- A sacrificial buffer for a robot that overruns its base axis. A steel slider is driven into it, and it is then replaced.
- It lies in a curved channel centred 77 mm from the turning axis, about 15.9 mm wide at its floor and 12 mm deep. One of these sits on each side of the slider.
- The channel's end and the slider's face both point at the axis. Between them are 25.7° of room.
- It must absorb 235 J in one blow. The force may not pass 15 kN, or the casting suffers.
- Wet at times; the channel drains.
- 8,000 a year, plus spares.

Crushing metal takes up energy at a fairly even force, and a plain tube does it with no moving parts. I take 12 mm square tube of 6063-T6 with a 1.5 mm wall. Its section is 12² − 9² = 63 mm², so it gives way at about 12 kN (190 MPa), under the limit.

At that force 235 J needs 235 / 12,000 = 20 mm of travel. The tube is 33.7 mm long on its centre line, so it shortens by under 60%. The force while it folds has to be proven by crushing samples.

It stays straight, though the channel is curved. With its middle 76 mm from the axis it clears both walls by about 0.9 mm. Both ends are mitred by 12.5° so that they point at the axis, and slider and channel then press on the whole section. Two saw cuts make it.

The part in build123d (millimetres):

```python
"""Crush tube. Square tube along y with its middle at the origin, mitred so that both its ends point at the robot's turning axis (J1), which stands along z at x = -76."""

import math
from build123d import *

DRAFT = 1.5
J1_STOP_R = 77
CRUSH_TUBE, CRUSH_WALL, CRUSH_R = 12, 1.5, J1_STOP_R - 1
CRUSH_ANGLE = 25


def slope(height, angle=DRAFT):
    return height * math.tan(math.radians(angle))


def block(x0, x1, y0, y1, z0, z1):
    return Solid.make_box(x1 - x0, y1 - y0, z1 - z0, Plane((x0, y0, z0)))


def take(*tools):
    add(list(tools), mode=Mode.SUBTRACT)


CRUSH_LENGTH = round(2 * slope(CRUSH_R, CRUSH_ANGLE / 2), 1)

with BuildPart() as tube:
    with BuildSketch(Plane.XZ):
        Rectangle(CRUSH_TUBE, CRUSH_TUBE)
        Rectangle(CRUSH_TUBE - 2 * CRUSH_WALL, CRUSH_TUBE - 2 * CRUSH_WALL, mode=Mode.SUBTRACT)
    extrude(amount=CRUSH_LENGTH, both=True)
    take(*[Pos(0, s * CRUSH_LENGTH / 2) * Rot(0, 0, s * (90 + CRUSH_ANGLE / 2)) * block(0, 40, -20, 20, -20, 20) for s in (-1, 1)])

result = tube.part
```
